- One of two side plates at the front of a lifter's telescopic boom, 100 mm apart. They carry the tool, its tilt drive and a crane eye.
- Datum: tool pivot; x rearward, z up.
- 25 mm pins at (0, 0) and at the rocker's pivot (194, 35).
- 16 mm pins at (340, 177) for a 10 kN telescope rod and at (926, 262) for the 20 kN tilt actuator.
- The boom's 80 mm square inner tube starts at x 246, centred on z 46. It joins through cross plates above and below.
- Drawn in, the next tube's mouth comes to x 337 at z 46 and leans back 30° going up.
- A mount reaching z 216 passes underneath the rear part.
- Crane eye: a 10 × 26 mm tab at (966, 254). The 725 kg machine may hang on it, with a factor of 2 against yield.
- M5 threads for cable clips, a signal lamp and a socket.
- 120 a year.

The tilt actuator has to sit above the boom, while the tool hangs in front of it. So the plate runs from the tool pivot up past the tube's mouth and back as a long tail. Its rear edge leans 30° like the mouth behind it, and lies about 19 mm ahead of it along the boom. The tail's underside at z 223 passes over the moving mount.

The crane case sets the thickness. At the throat, 7.1 kN on a 0.55 m lever bends the pair by 3.9 kN·m. Two 15 mm plates, 68 mm deep there, see about 170 MPa, half of yield. At 10 mm, twice the weight would bend them for good. The throat's corners are rounded to 120 mm to spread the stress.

The eye's tab sits in a slot through the plate, so the lift doesn't hang on a surface weld alone. S355 is laser-cut and its edges are chamfered. The pin holes are reamed in line after welding.

CAD program (CadQuery, mm):

```python
"""Nose plate."""

import math
import cadquery as cq

SIDES = (-1, 1)
PLATE = 10
BIG_PIN = 25
PIN = 16
UPPER_ROD_EYE = (30, 1391)
TILT_EYE = (616, 1476)
MOUTH = 30
SLANT = math.tan(math.radians(MOUTH))
TOOL_PIVOT = (-310, 1214)
ROCKER_PIVOT = (-116, 1249)
NOSE_R = 54
NOSE_HEEL_X = -50
NOSE_THROAT_Z = 1368
NOSE_TAIL_X = (215, 200, 672)
NOSE_TAIL_Z = (1437, 1502)
NOSE_T, NOSE_THROAT_R = 15, 120  # the tails bear twice the lifter's weight on the nose eye
NOSE_CLIPS = ((-149, 1294), (89, 1412), (405, 1462))
TAIL_CLIP = (572, 1487)
SOCKET_AT = (-175, 1210)
SOCKET_SCREWS = 54
NOSE_EYE_X = 656
EYE_TAB, EYE_TAB_Z, EYE_TAB_PLAY = 26, 1468, 0.6  # the eye is let into both nose plates
TOWER_X = 327
TOWER_SCREWS = 26
TOWER_SCREW_Z = 1474


def polar(length, degrees):
    return cq.Vector(length * math.cos(math.radians(degrees)), length * math.sin(math.radians(degrees)))


def minus(a, b):
    return a[0] - b[0], a[1] - b[1]


def heading(a, b):
    return math.degrees(math.atan2(b[1] - a[1], b[0] - a[0]))


def hull(*circles):
    """An outline that runs anticlockwise round circles (x, y, radius); a zero radius is a sharp corner."""
    normals = [heading(a, b) - 90 + math.degrees(math.asin((a[2] - b[2]) / math.dist(a[:2], b[:2]))) for a, b in zip(circles, circles[1:] + circles[:1])]
    outline = cq.Workplane("XZ")
    for i, ((x, y, r), before, after) in enumerate(zip(circles, normals[-1:] + normals, normals)):
        sweep = (after - before) % 360
        start, middle, end = (cq.Vector(x, y) + polar(r, before + sweep * part) for part in (0, 0.5, 1))
        outline = outline.lineTo(start.x, start.y) if i else outline.moveTo(start.x, start.y)
        if r:
            outline = outline.threePointArc(middle, end)
    return outline.close()


def holes(d, *points):
    return cq.Workplane("XZ").pushPoints(points).circle(d / 2).extrude(NOSE_T, both=True)


TOWER_HOLES = [(TOWER_X + side * TOWER_SCREWS / 2, TOWER_SCREW_Z) for side in SIDES]
SOCKET_HOLES = [(SOCKET_AT[0] + side * SOCKET_SCREWS / 2, SOCKET_AT[1]) for side in SIDES]

heel = (NOSE_HEEL_X, TOOL_PIVOT[1] - NOSE_R)
throat = (heel[0] + (NOSE_THROAT_Z - heel[1]) * SLANT, NOSE_THROAT_Z)
circles = [(*TOOL_PIVOT, NOSE_R), (*heel, 0), (*throat, 0), (NOSE_TAIL_X[0], NOSE_TAIL_Z[0], 0), (NOSE_TAIL_X[2] - 5, NOSE_TAIL_Z[0] + 5, 5),
           (NOSE_TAIL_X[2] - 12, NOSE_TAIL_Z[1] - 12, 12), (NOSE_TAIL_X[1] + 5, NOSE_TAIL_Z[1] - 25, 25)]
piece = hull(*[(*minus(c, TOOL_PIVOT), c[2]) for c in circles]).extrude(NOSE_T / 2, both=True)

corners = [minus(corner, TOOL_PIVOT) for corner in circles[2:4]]
at_throat, at_tail = (cq.selectors.NearestToPointSelector((x, 0, z)) for x, z in corners)
piece = piece.edges("|Y").edges(at_throat + at_tail).fillet(NOSE_THROAT_R)

for d, places in ((BIG_PIN, (TOOL_PIVOT, ROCKER_PIVOT)), (PIN, (UPPER_ROD_EYE, TILT_EYE)), (5, (*NOSE_CLIPS, *TOWER_HOLES, *SOCKET_HOLES, TAIL_CLIP))):
    piece = piece.cut(holes(d, *[minus(p, TOOL_PIVOT) for p in places]))

eye_slot = (
    cq.Workplane("XZ")
    .center(*minus((NOSE_EYE_X, EYE_TAB_Z), TOOL_PIVOT))
    .rect(PLATE + EYE_TAB_PLAY, EYE_TAB + EYE_TAB_PLAY)
    .extrude(NOSE_T, both=True)
)

result = piece.cut(eye_slot)
```
